This lid closes the rear of a robot's cast elbow housing and continues its rounded shape; the flat joint lies 88 mm behind the elbow axis, is about 136 mm wide and high, and has four M4 threads at 58 mm to each side, 4 mm below and 38 mm above the axis. Behind the joint a cable bundle, with 230 V motor leads in it, stands out by 21 mm, and the elbow turns in a fork whose floor passes 156 mm from the axis and whose cheeks stand 82 mm to each side. The lid sits on a 1 mm rubber gasket, is earthed through its screws, sees coolant splash and knocks but no working load, is taken off for service, and 400 are needed a year.

A domed lid that must flow into a cast housing is best cast the same way, so I use A356 in sand, on a core, with a 5 mm wall. This thins to about 3.5 mm in a narrow band round the flat end, which A356 still fills. Its skin runs on from the housing's and closes 136 mm behind the axis. Its farthest point is then about 140 mm from the axis, inside the 156 mm that the fork allows. The room inside is up to 42 mm deep, twice what the cables need.

The dome slopes where the screws are, so each sits in a flat-bottomed Ø18 recess, which takes the head and the key. Six millimetres of metal stay under the head, and a boss that widens away from the joint surrounds each recess and lets the core draw. The joint face is milled for the gasket. Tumbling breaks the edges before painting. The joint face and the floors of the recesses are masked from the paint, so that the screws earth the lid, which the gasket would otherwise insulate.

The model, in CadQuery:

```python
"""Elbow lid."""

import math
import cadquery as cq

J4_FACE = 72
DRAFT = 1.3  # of the sand castings
WALL = 5
ELBOW = [(-136, -14, 30, 30, 2.2), (-129, -28, 46, 47, 2.4), (-110, -43, 67, 62, 2.5), (-80, -54, 91, 70, 2.5), (-40, -60, 114, 73, 2.4),
         (0, -54, 129, 73, 2.3), (38, -26, 137, 73, 2.15), (J4_FACE, -4, 140, 72, 2)]
LID_X = -88
LID_SCREWS, LID_RECESS = [(y, z) for y in (-58, 58) for z in (-4, 38)], 18
CLEARANCE = {3: 3.4, 4: 4.5, 5: 5.5, 6: 6.6}
SLOPE = math.tan(math.radians(DRAFT))


def between(x):
    return cq.Workplane("YZ", origin=(x[0], 0, 0)).rect(999, 999).extrude(x[1] - x[0])


def oval(x, bottom, top, half, fullness):
    """A section across x: an ellipse at fullness 2, nearly square at 6; both sides lean in from the parting."""
    middle, high = (bottom + top) / 2, (top - bottom) / 2
    edges = []
    for wide in (half, -half):
        lean, turns = 1.2 * SLOPE * half, [k * math.pi / 400 for k in range(401)]
        out = [abs(math.sin(t)) ** (2 / fullness) if 0 < k < 400 else 0 for k, t in enumerate(turns)]
        fine = [cq.Vector(x, wide * r, middle + (high - lean * r) * math.copysign(abs(math.cos(t)) ** (2 / fullness), math.cos(t))) for t, r in zip(turns, out)]
        run = [0]
        for a, b in zip(fine, fine[1:]):
            run.append(run[-1] + (b - a).Length)
        steps = [run[-1] * k / 12 for k in range(1, 12)]
        spots = [(sum(r <= s for r in run) - 1, s) for s in steps]
        points = [fine[0], *(fine[i] + (fine[i + 1] - fine[i]) * ((s - run[i]) / (run[i + 1] - run[i])) for i, s in spots), fine[-1]]
        ways = [cq.Vector(0, way * wide, -lean).normalized() * (run[-1] / 12) for way in (1, -1)]
        edges.append(cq.Edge.makeSpline(points, tangents=ways, parameters=list(range(13)), scale=False))
    return cq.Wire.assembleEdges(edges)


def even(rows, count):
    """Rows at even steps, on curves that pass through the given ones and never overshoot them."""
    steps = [math.hypot(b[0] - a[0], max(abs(v - u) for u, v in zip(a[1:], b[1:]))) for a, b in zip(rows, rows[1:])]
    rates = [[(v - u) / h for u, v in zip(a, b)] for a, b, h in zip(rows, rows[1:], steps)]
    slopes = [rates[0], *([2 * p * q / (p + q) if p * q > 0 else 0 for p, q in zip(a, b)] for a, b in zip(rates, rates[1:])), rates[-1]]
    out = []
    for i in range(count):
        s, k = i * sum(steps) / (count - 1), 0
        while k < len(steps) - 1 and s > steps[k]:
            s, k = s - steps[k], k + 1
        t, h = s / steps[k], steps[k]
        out.append([(1 + 2 * t) * (1 - t) ** 2 * a + t * (1 - t) ** 2 * h * p + t * t * (3 - 2 * t) * b + t * t * (t - 1) * h * q
                    for a, b, p, q in zip(rows[k], rows[k + 1], slopes[k], slopes[k + 1])])
    return out


def body(rows, wall=0.0, count=24):
    """A smooth solid along x through rows; with wall, the room inside it."""
    if wall:
        near = [(rows[max(k - 1, 0)], rows[min(k + 1, len(rows) - 1)]) for k in range(len(rows))]
        rows = [(r[0], *(r[i] + way * wall * math.hypot(1, (b[i] - a[i]) / (b[0] - a[0])) for i, way in ((1, 1), (2, -1), (3, -1))), r[4]) for r, (a, b) in zip(rows, near)]
    return cq.Workplane(obj=cq.Solid.makeLoft([oval(*r) for r in even(rows, count)]))


LID_SCREW_SEAT = 6


def lid_skin():
    return body(ELBOW).intersect(between(x=(ELBOW[0][0] - 1, LID_X)))


def lid_hollow():
    room = body(ELBOW, WALL).intersect(between(x=(ELBOW[0][0] + WALL + 1, LID_X)))
    for y, z in LID_SCREWS:
        boss = cq.Solid.makeCone(LID_RECESS / 2 + 3.5, LID_RECESS / 2 + 6, 60, cq.Vector(LID_X + 2, y, z), cq.Vector(-1, 0, 0))
        room = room.cut(cq.Workplane(obj=boss))
    return room


recesses = (
    cq.Workplane("YZ", origin=(LID_X - LID_SCREW_SEAT, 0, 0))
    .pushPoints(LID_SCREWS)
    .circle(LID_RECESS / 2)
    .extrude(-(45 - LID_SCREW_SEAT))
)
screws = (
    cq.Workplane("YZ", origin=(LID_X, 0, 0))
    .pushPoints(LID_SCREWS)
    .circle(CLEARANCE[4] / 2)
    .extrude(-LID_SCREW_SEAT)
)

lid = lid_skin().cut(lid_hollow()).cut(recesses, clean=False).cut(screws, clean=False)

result = lid
```
